The shin of a walking robot carries the knee servo at its top and ends in the foot. Three legs are right-handed and three left-handed.

The datum is the knee shaft, with x outward and y up. The servo's case, 19.7 mm wide and 40.7 mm long, stands upright from y = 10.2 to -30.5, with its shaft square to the leg's plane. Its ears lie above and below the case and have four 4.2 mm holes on a pattern 49 mm high and 10 mm wide, centred at y = -10.15. On the ear faces that meet the shin, a rib 1.4 mm thick runs 3 mm out from the case, on the centre line. The servo's lead leaves at the top.

The foot touches the floor about (61, -134). It bears 9.5 N in walking; a stalled knee, 1.2 N·m, puts 8.2 N on it, square to the line from the knee. Indoor floors, 150 shins a year.

The loads are small and lie mostly in the leg's plane, so a 6 mm plate on edge is the right shape. Cast acrylic cut on the laser gives it without tooling, and the curves cost nothing extra.

The case sits in a notch, open toward the body, with 0.2 mm of play at each end and at its closed side. The ears lie flat on the two jaws. Four M3 holes on the ears' pattern are drilled in a jig and tapped right through. So the plate can be turned over, and one piece serves left and right legs.

A slot 2.6 mm wide and 3.6 mm deep in each jaw takes the rib on the ear; without it the ears would not lie flat.

Below the knee the plate tapers in two long arcs to a toe of 3 mm radius. A window takes weight out of the broad part. Its corners, and those of the notch, are rounded to 1 mm against cracks.

CAD program (FreeCAD, mm):

```python
"""Tibia."""

import math
import FreeCAD as App
import Part
from FreeCAD import Vector

SERVO_L = 40.7
SERVO_W = 19.7
SERVO_NEAR = 10.2  # shaft to the end with the lead
SERVO_FAR = SERVO_L - SERVO_NEAR
SERVO_MID = SERVO_L / 2 - SERVO_NEAR
EAR_PITCH = (49, 10)
M3 = 3
LINK_T = 6
NOTCH_PLAY, CORNER_R = 0.2, 1
RIB_SLOT = (2.6, 3.6)  # in each jaw, for the rib on the servo's ear: width, depth
JAW_END, BROW, HEEL = -10, (17, 23), (16, -48)
TOE, TOE_R, BACK_R, BELLY_R = (61, -134), 3, 170, 100
WINDOW_X, WINDOW_TOP, WINDOW_KNEE, WINDOW_SILL, WINDOW_FOOT, WINDOW_R = 32, -13, -54, -80, (53, 61), 105


def toe_tangent(start, radius, reach):
    """Where an arc of that radius from start runs into the toe; its centre lies reach from the toe's, on the inner side."""
    a, toe = Vector(*start), Vector(*TOE)
    span, way = (toe - a).Length, (toe - a).normalize()
    along = (radius**2 - reach**2 + span**2) / (2 * span)
    centre = a + way * along + Vector(way.y, -way.x, 0) * math.sqrt(radius**2 - along**2)
    return centre + (toe - centre) * (radius / reach)


def radius_arc(start, end, radius):
    """The short arc of that radius from start to end, bulging to the left of the way."""
    a, b = Vector(*start), Vector(*end)
    half, way = (b - a).Length / 2, (b - a).normalize()
    sagitta = radius - math.sqrt(radius**2 - half**2)
    middle = (a + b) * 0.5 + Vector(-way.y, way.x, 0) * sagitta
    return Part.Arc(a, middle, b).toShape()


back, belly = toe_tangent(BROW, BACK_R, BACK_R - TOE_R), toe_tangent(HEEL, BELLY_R, BELLY_R + TOE_R)
notch_x, notch_top, notch_low = SERVO_W / 2 + NOTCH_PLAY, SERVO_NEAR + NOTCH_PLAY, -SERVO_FAR - NOTCH_PLAY

jaws = Part.makePolygon([Vector(*p) for p in (
    HEEL, (JAW_END, HEEL[1]), (JAW_END, notch_low), (notch_x, notch_low),
    (notch_x, notch_top), (JAW_END, notch_top), (JAW_END, BROW[1]), BROW,
)])
outline = Part.Wire(jaws.Edges + [
    radius_arc(BROW, back, BACK_R),
    Part.Arc(back, Vector(TOE[0], TOE[1] - TOE_R, 0), belly).toShape(),
    radius_arc(HEEL, belly, BELLY_R),
])
tibia = Part.Face(outline).extrude(Vector(0, 0, LINK_T))

knee, top = Vector(WINDOW_X, WINDOW_KNEE, 0), Vector(WINDOW_X, WINDOW_TOP, 0)
foot_in, foot_out = [Vector(x, WINDOW_SILL, 0) for x in WINDOW_FOOT]
window = Part.Wire([
    Part.LineSegment(knee, top).toShape(),
    radius_arc(top, foot_out, WINDOW_R),
    Part.LineSegment(foot_out, foot_in).toShape(),
    radius_arc(knee, foot_in, WINDOW_R),
])
tibia = tibia.cut(Part.Face(window).extrude(Vector(0, 0, LINK_T)))

rib_slots = Part.makeBox(
    RIB_SLOT[0], notch_top - notch_low + 2 * RIB_SLOT[1], LINK_T,
    Vector(-RIB_SLOT[0] / 2, notch_low - RIB_SLOT[1], 0),
)
tibia = tibia.cut(rib_slots)

# every upright edge but the two where the arcs run into the toe
corners = [
    e for e in tibia.Edges
    if abs(e.CenterOfMass.z - LINK_T / 2) < 1e-3 and e.CenterOfMass.y > TOE[1] + 2 * TOE_R
]
tibia = tibia.makeFillet(CORNER_R, corners)

# on the standard servo's 49 x 10 ear pattern, tapped right through
for x in (-EAR_PITCH[1] / 2, EAR_PITCH[1] / 2):
    for y in (-EAR_PITCH[0] / 2, EAR_PITCH[0] / 2):
        tibia = tibia.cut(Part.makeCylinder(M3 / 2, LINK_T + 2, Vector(x, y - SERVO_MID, -1)))

result = tibia
Part.show(result)
```
